The housing of a tilting cooker hangs on two shafts. This is the undriven one, and all the power leads pass through it: three of 8 mm and one of 5 mm, in a PTFE tube with a 1 mm wall.

Datum is the outer face of a 25 mm thick steel pad, with outward positive. The shaft is welded into the pad's 50 mm bore and should also centre in the 50 mm hole of a 6 mm arm right behind it, from -25 to -31. Behind the arm there are 8 mm in which the leads turn off, so keep out of there. A seal for a 55 mm shaft runs from 24.2 to 32.2. The bearing's inner ring, 50 mm bore, lies from 42.2 to 93.8 and needs a stop on the housing's side.

Load is 1000 N across the shaft, swinging slowly over 135 degrees, with wash water up to the seal. 200 a year.

The leads size this shaft, not the load. Side by side they take 29 mm, so I give them 32 mm clear, and with the liner the bore is 34. At the 50 mm seats that leaves 8 mm of wall. With 1000 N acting at the bearing's middle, 99 mm from the arm's inner face at most, the stress is about 10 MPa.

From the inside out there are three steps. A 50 mm spigot passes the pad and centres in the arm, ending 0.5 mm short of the arm's inner face. Then comes a 55 mm land for the seal. Its end, at 42.2, is a 2.5 mm shoulder that stops the bearing ring. The last step is the 50 mm bearing seat, which runs 4 mm past the ring. Both seats are turned 0.03 under size so that they slide in.

Where the leads turn off, the bore opens with a 5 mm chamfer, so that they don't bend over a sharp edge.

It is one piece of 304, turned from both ends, 128.5 mm long. It needs no keyway, as no torque passes.

The model, in CadQuery:

```python
"""Left trunnion."""

import math
import cadquery as cq

SKIN = 1.2
BAY = 375  # half the width between the cabinets
WALL_X = BAY + SKIN  # cabinet side of a bay wall
PAD_T = 25
PAD_X = 327
ARM_T = 6
TRUNNION_D, TRUNNION_X = 55, PAD_X - ARM_T + 0.5  # each trunnion's spigot passes its pad and centres in the arm
SEAT_D = 50
SLIP = 0.03
LEFT_BORE = 34
TOWER_T = 15
BEARING_X = WALL_X + TOWER_T
RING_X = BEARING_X + 3
LEFT_END = 450


def chamfered(points):
    """A turned outline (r, z): a third number at a corner is its chamfer."""
    out = []
    for k, p in enumerate(points):
        if len(p) == 2:
            out.append(tuple(p))
            continue
        for q in (points[k - 1], points[(k + 1) % len(points)]):
            f = p[2] / math.dist(p[:2], q[:2])
            out.append((p[0] + f * (q[0] - p[0]), p[1] + f * (q[1] - p[1])))
    return out


def trunnion(bore, flare, steps):
    """Spigot in arm and pad, seal land, then the given steps (diameter, X of its end), of which the first is the bearing seat.

    X is the distance from the middle between the cabinets. z = 0 at the inner end, where the bore flares for the leads; the pad's outer face, the brief's datum, is at z = 30.5.
    """
    outline = [(bore / 2, 0, flare), (SEAT_D / 2 - SLIP / 2, 0, 1), (SEAT_D / 2 - SLIP / 2, PAD_X + PAD_T - TRUNNION_X)]
    for d, end in [(TRUNNION_D, RING_X), *steps]:
        outline += [(d / 2, outline[-1][1]), (d / 2, end - TRUNNION_X, 1)]
    return outline + [(bore / 2, outline[-1][1], 1.5)]


LEFT_TRUNNION = trunnion(LEFT_BORE, 5, [(SEAT_D - SLIP, LEFT_END)])

result = (
    cq.Workplane("XZ")
    .polyline(chamfered(LEFT_TRUNNION))
    .close()
    .revolve(360, (0, 0, 0), (0, 1, 0))
)
```
